- Holds a capsule slip ring on the axis of a hollow shaft, behind the plate that carries the shaft's bearings.
- Datum: back face of that 6 mm plate, and the shaft axis.
- The plate has a 56.3 mm hole on the axis. It can be tapped elsewhere.
- Through the hole come a turning lock nut, 38 mm outside, to 5.1 mm behind the plate, and the shaft's end, to 9.1 mm.
- Slip ring: 22 mm body, 26 mm long, pointing away from the shaft. Flange 44.5 × 2.4 mm, three M3 clearance holes on a 35 mm circle. Its rotor stands 9 mm out of the flange and must enter the shaft by 5 to 7 mm.
- A soft sleeve joins rotor and shaft and forgives small offsets.
- Two mast legs end about 52 mm below the axis.
- Load: 26 g and the rotor's drag. 10 a year.

Depth settles this part. With the flange's seat 14 mm behind the plate, the flange ends at 11.6 mm, which is 2.5 mm clear of the shaft. The rotor's tip then reaches 2.6 mm, so it enters the shaft by 6.5 mm.

The shape is a cup, 64 mm outside, whose rim bears on the plate round its hole. Inside it is 52 mm wide, which leaves 7 mm round the turning nut. The floor is 7 mm thick, with a 22.6 mm hole for the slip ring's body and three 2.3 mm holes for thread-forming screws.

Two ears carry M4 screws 72 mm apart. They run the cup's full 21 mm height, with a shallow counterbore, so the screws clamp a solid column.

The load is only 26 g and the sleeve forgives offsets, so printed PETG is accurate enough. It prints floor down, with the cup open upward. Only the counterbores need support.

CAD program (CadQuery, mm):

```python
"""Slip ring cup. Its rim lies on z = 0, against the back of the head plate."""

from math import cos, radians, sin
import cadquery as cq

CLEAR = {3: 3.4, 4: 4.5, 5: 5.5, 6: 6.6, 8: 9}  # clearance holes, ISO 273 medium
PILOT = {2.9: 2.3, 4.2: 3.3}  # for thread-forming screws
SLIP_BODY = 22
SLIP_PCD = 35
CUP_P = 72
CUP_DEPTH, CUP_FLOOR, CUP_D, CUP_GRIP = 14, 7, 60, 19.5


def polar(r, angle):
    return r * cos(radians(angle)), r * sin(radians(angle))


SLIP_HOLES = [polar(SLIP_PCD / 2, a) for a in (30, 150, 270)]
CUP_SCREWS = [(s * CUP_P / 2, 0) for s in (-1, 1)]

tall = CUP_DEPTH + CUP_FLOOR
ears = cq.Workplane("XY").slot2D(CUP_P + 12, 12).extrude(tall)
cup = (
    cq.Workplane("XY")
    .circle(CUP_D / 2 + 2)
    .extrude(tall)
    .union(ears)
    .faces("<Z")
    .workplane(origin=(0, 0, 0))
    .circle((CUP_D - 8) / 2)
    .cutBlind(-CUP_DEPTH)
    .faces(">Z")
    .workplane(origin=(0, 0, tall))
    .hole(SLIP_BODY + 0.6)
    .faces(">Z")
    .workplane(origin=(0, 0, tall))
    .pushPoints(SLIP_HOLES)
    .hole(PILOT[2.9])
    .faces(">Z")
    .workplane(origin=(0, 0, tall))
    .pushPoints(CUP_SCREWS)
    .cboreHole(CLEAR[4], 8.4, tall - CUP_GRIP)
)

result = cup
```
